Seal wanted between a flat lid and the rim of an encoder chamber, against splashed coolant. The lid comes off for service.

Take the chamber's centre as datum. The rim's outline is 111.6 square with cut-back corners: each side is flat for 75.6, steps in by 5, and a 45° chamfer joins the steps. The wall is 4 thick. Four M3 screws at (±31, ±49.5) go into blind bosses 10 across. Each passes a steel spacer ring, 6 outside and 1 high, which sets the gap between lid and rim. Water can get past the screw heads as far as the spacers. Inside the wall, 3 mm are free all round. We build 3,000 a year.

The spacers fix the gap at 1 mm, so the seal has to be soft enough to close it with light M3 screws. Closed-cell nitrile (NBR) foam, 1.5 thick, is squeezed by a third there, and the lid cannot crush it further. EPDM foam will not do: coolant carries mineral oil, which swells and softens it. Order a nitrile grade rated for 100 °C, which the encoder behind the lid reaches at full load.

It is die-cut in one piece, so the ring has no joint. The outside follows the rim. The band is 5 wide, 1 more than the wall, and the extra lies inside. If the gasket is laid 1 mm off, the wall stays covered on the side where the band moves outward; on the opposite side its outer 1 mm is bare, and 3 of the 4 mm still seal between the screws.

Water may come down past the screws, so each spacer sits in a 6 mm hole with foam all round it. An eye of radius 6.2 leaves 3.2 mm of foam on the chamber's side, 2 of it on the boss. Toward the outside, 3.3 mm remain.

The model, in build123d:

```python
"""Lid gasket."""

import math
from build123d import *

GASKET_T = 1.5
SPACER_D = 6
REAR_W = 111.6
REAR_LOBE = 75.6
REAR_CHEEK = 5
REAR_CORNER = 1.5
LID_SCREW_X = 31
LID_SCREW_Y = 49.5
GASKET_WEB, GASKET_EYE = 5, 6.2
LID_PLACES = [(i * LID_SCREW_X, j * LID_SCREW_Y) for i, j in ((1, 1), (-1, 1), (-1, -1), (1, -1))]


def lobed_corners(width, lobe, cheek):
    """Corners of a square whose own corners are cut back: two cheeks with a chamfer between them."""
    w, a = width / 2, lobe / 2
    quarter = [(w, a), (w - cheek, a), (a, w - cheek), (a, w)]
    return [p for c, s in ((1, 0), (0, 1), (-1, 0), (0, -1)) for p in ((c * x - s * y, s * x + c * y) for x, y in quarter)]


def lobed(width, lobe, cheek, radius):
    with BuildSketch() as s:
        Polygon(*lobed_corners(width, lobe, cheek), align=None)
        fillet(s.vertices(), radius)
    return s.sketch


def rear_outline():
    return lobed(REAR_W, REAR_LOBE, REAR_CHEEK, REAR_CORNER)


def gasket_outline():
    inside = REAR_W - 2 * GASKET_WEB
    across = (REAR_W / 2 - REAR_CHEEK + REAR_LOBE / 2) * math.sqrt(2) - 2 * GASKET_WEB
    with BuildSketch() as window:
        Rectangle(inside, inside)
        Rectangle(across, across, rotation=45, mode=Mode.INTERSECT)
        with Locations(*LID_PLACES):
            Circle(GASKET_EYE, mode=Mode.SUBTRACT)
        fillet(window.vertices(), 2)
    with BuildSketch() as s:
        add(rear_outline())
        add(window.sketch, mode=Mode.SUBTRACT)
        with Locations(*LID_PLACES):
            Circle(SPACER_D / 2, mode=Mode.SUBTRACT)
    return s.sketch


with BuildPart() as p:
    extrude(gasket_outline(), amount=GASKET_T)

result = p.part
```
